- The still half of a drone's outrunner motor: it holds the wound stator and both shaft bearings, and joins them to the arm.
- Heights from the arm's top face, on the motor axis.
- Arm: 10 mm thick, four clear holes for M4 × 16 screws from below on a 30 mm circle, 11 mm opening in the middle.
- Stator: bore 18 mm, 18 mm high, underside at 9.5. Its iron is solid out to 23 mm across.
- The coils reach down to 7. Three 3.5 mm wires leave there, and cooling air must get in.
- Bearings: two, 6 × 15 × 5 mm. The shaft slides through them; a 9 mm washer, screwed to its lower end, bears on the lower one's inner ring from below.
- The spinning rotor comes down to 7.5.
- Load: 68 N upward along the shaft, 1.6 N m, 8,900 rpm. Air gap to the magnets only 0.3 mm.
- 3,000 a year.

With a 0.3 mm air gap, the bearings and the stator must share one axis. I turn the base from 7075 aluminium and cut both bearing seats in one chucking.

A tube 17.96 mm across carries the stator, which is bonded on and rests on a 21 mm shoulder at 9.5. The bearings go into the tube's two ends, at 0.5 to 5.5 and 22.5 to 27.5, as far apart as the stator's height allows. Between them the bore narrows to 13 mm. The shaft's pull comes up through the lower bearing into the step where the bore narrows, so no glue or press fit carries the 68 N. The wall round the upper bearing is 1.5 mm, backed by the stator.

The flange is 40 mm across and 6 mm thick, which is just the length of M4 × 16 that comes through the arm. Four scallops between the threads let air in and the wires out.

The model, in build123d:

```python
"""Motor base."""

import math
from build123d import *

MOTOR_PCD, MOTOR_SCREW = 30, 4
BASE_D, BASE_T = 40, 6
BASE_SCALLOP_R, BASE_SCALLOP_AT = 7.5, 20
TUBE_D, TUBE_SHOULDER_D, TUBE_BORE = 17.96, 21, 13
BEARING_D = 15
BEARING_W = 5
BEARING_SEAT = BEARING_D - 0.01  # the middle of M6
STATOR_H = 18
STATOR_Z = 9.5
STATOR_TOP = STATOR_Z + STATOR_H
LOWER_BEARING_Z, UPPER_BEARING_Z = 0.5, STATOR_TOP - BEARING_W
LEAD_IN = 0.3
LOW = (Align.CENTER, Align.CENTER, Align.MIN)


def turned(x, y, angle):
    c, s = math.cos(math.radians(angle)), math.sin(math.radians(angle))
    return x * c - y * s, x * s + y * c


def revolved(profile):
    """A solid of revolution about z from (radius, height) points."""
    with BuildPart() as part:
        with BuildSketch(Plane.XZ):
            Polygon(*profile, align=None)
        revolve(axis=Axis.Z)
    return part.part


MOTOR_HOLES = [turned(MOTOR_PCD / 2, 0, 45 + 90 * i) for i in range(4)]

lead, top = LEAD_IN, STATOR_TOP
seat, bore, tube = BEARING_SEAT / 2, TUBE_BORE / 2, TUBE_D / 2
with BuildPart() as base:
    add(revolved([(seat + lead, 0), (BASE_D / 2, 0), (BASE_D / 2, BASE_T), (TUBE_SHOULDER_D / 2, BASE_T), (TUBE_SHOULDER_D / 2, STATOR_Z),
                  (tube, STATOR_Z), (tube, top - lead), (tube - lead, top), (seat + lead, top), (seat, top - lead), (seat, UPPER_BEARING_Z),
                  (bore, UPPER_BEARING_Z), (bore, LOWER_BEARING_Z + BEARING_W), (seat, LOWER_BEARING_Z + BEARING_W), (seat, lead)]))
    with PolarLocations(BASE_SCALLOP_AT, len(MOTOR_HOLES)):  # air comes in here, and the phase wires go out
        Cylinder(BASE_SCALLOP_R, BASE_T, align=LOW, mode=Mode.SUBTRACT)
    with Locations(*MOTOR_HOLES):
        Hole(MOTOR_SCREW / 2)

result = base.part
```
